A mower's owner should see the cutting height at a glance, in steps of 2.5 mm over a travel of 10 mm. This indicator rides on the moving cutter housing and shows above a fixed deck. Taking its seat on the housing as z = 0 at middle height, z up, it is held in a 4.6 mm hole that runs down to an open underside at z = -9, and a socket of 5.8 mm bore surrounds it up to z = 4. It passes through a rubber grommet of 4.5 mm bore whose top is at z = 66, which must keep water out while it slides 5 mm up and down. A hatch closes at z = 85. It is fitted from above, without tools, after the housing is shut; 20,000 a year.

It must slide in rubber, snap in blind and be readable, so I mould a white acetal pin: acetal is slippery and springs well.

- **Pin:** 5.5 mm in diameter, so the 4.5 mm grommet grips it and seals. It ends at z = 73 and rises to 78, which is 7 mm under the hatch. The chamfer at the top only breaks the edge, for the pin goes through the rubber foot first. A square lower edge at z = 0 would stand 0.5 mm a side proud of the 4.5 mm bore, and could catch or nick the seal. So the pin begins with a cone at 30° to the axis, from 4.4 mm at z = -0.3, which enters the bore freely, to 5.5 mm at z = 0.65. At z = 0 it measures 4.75 mm, and draft opens the 4.6 mm hole to as much there, so the cone sits on the hole's rim and the scale keeps its height.
- **Scale:** five grooves, 0.8 mm wide and 0.3 deep, stand 2.5 mm apart from z = 61 to 71. At the lowest setting one shows above the grommet, at the highest all five, so the owner only counts rings.
- **Foot:** split by a 1.4 mm slot into two legs with 0.4 mm hooks that catch under the hole. Draft narrows the slot to 1.0 mm at its upper end, so each leg is 1.7 mm thick at its root. It bends 0.4 mm over about 8.6 mm, a strain of 1.5 x 1.7 x 0.4 / 8.6² = 1.4%.
- **Mould:** the parting runs along the axis, so grooves and hooks need no slides.

The part in CadQuery (millimetres):

```python
"""Height gauge. At the lowest cut one ring shows, at the highest all five.
Here z is counted from the ground, at middle height: the seat, z = 0 in the brief, lies at z = 152."""

import cadquery as cq

LEAD_IN = 0.6  # chamfer at the pin's top
KNOB_DECK_Z = 216
CUT_RANGE = 5
CUP_TOP = 143
GAUGE_D = 5.5
GAUGE_TICK = 2.5
GAUGE_TICKS = 5

GAUGE_SEAT_Z = CUP_TOP + 9
GAUGE_CONE = (GAUGE_SEAT_Z - 0.3, GAUGE_SEAT_Z + 0.65)  # from z, to z: leads the pin into its grommet, and sits on the hole's rim
GAUGE_TIP_Z = CUP_TOP - 3
GAUGE_HOLE, GAUGE_BARB, GAUGE_SLIT = 4.6, 0.4, 1.4  # its split foot snaps under the hole in the cutter housing
GAUGE_READ_Z = KNOB_DECK_Z + 2  # the top of its grommet
GAUGE_TOP = GAUGE_READ_Z + CUT_RANGE + 2


def turned(profile):
    """A solid of revolution about z, from its corners (r, z)."""
    return cq.Workplane("XZ").polyline(profile).close().revolve(360, (0, 0), (0, 1))


def groove(z0, z1, d):
    return cq.Workplane("XY", origin=(0, 0, z0)).circle(d / 2 + 3).circle(d / 2).extrude(z1 - z0)


low, high = GAUGE_CONE
r, ledge = GAUGE_HOLE / 2, CUP_TOP - 0.1

pin = turned([
    (0, low),
    (r - 0.1, low),
    (GAUGE_D / 2, high),
    (GAUGE_D / 2, GAUGE_TOP - LEAD_IN),
    (GAUGE_D / 2 - LEAD_IN, GAUGE_TOP),
    (0, GAUGE_TOP),
])

foot = turned([
    (0, GAUGE_TIP_Z),
    (r - 0.6, GAUGE_TIP_Z),
    (r + GAUGE_BARB, ledge - 0.5),
    (r + GAUGE_BARB, ledge),
    (r - 0.1, ledge),
    (r - 0.1, low),
    (0, low),
]).intersect(
    cq.Workplane("XY", origin=(0, 0, GAUGE_TIP_Z))
    .rect(2 * GAUGE_D, 2 * 1.6)
    .extrude(GAUGE_SEAT_Z - GAUGE_TIP_Z)
)

slit = (
    cq.Workplane("XY", origin=(0, 0, GAUGE_TIP_Z))
    .rect(GAUGE_SLIT, 2 * GAUGE_D)
    .extrude(GAUGE_SEAT_Z - 1 - GAUGE_TIP_Z)
)

gauge = pin.union(foot).cut(slit)
for k in range(GAUGE_TICKS):
    z = GAUGE_READ_Z + CUT_RANGE - k * GAUGE_TICK
    gauge = gauge.cut(groove(z, z + 0.8, GAUGE_D - 0.6))

result = gauge
```
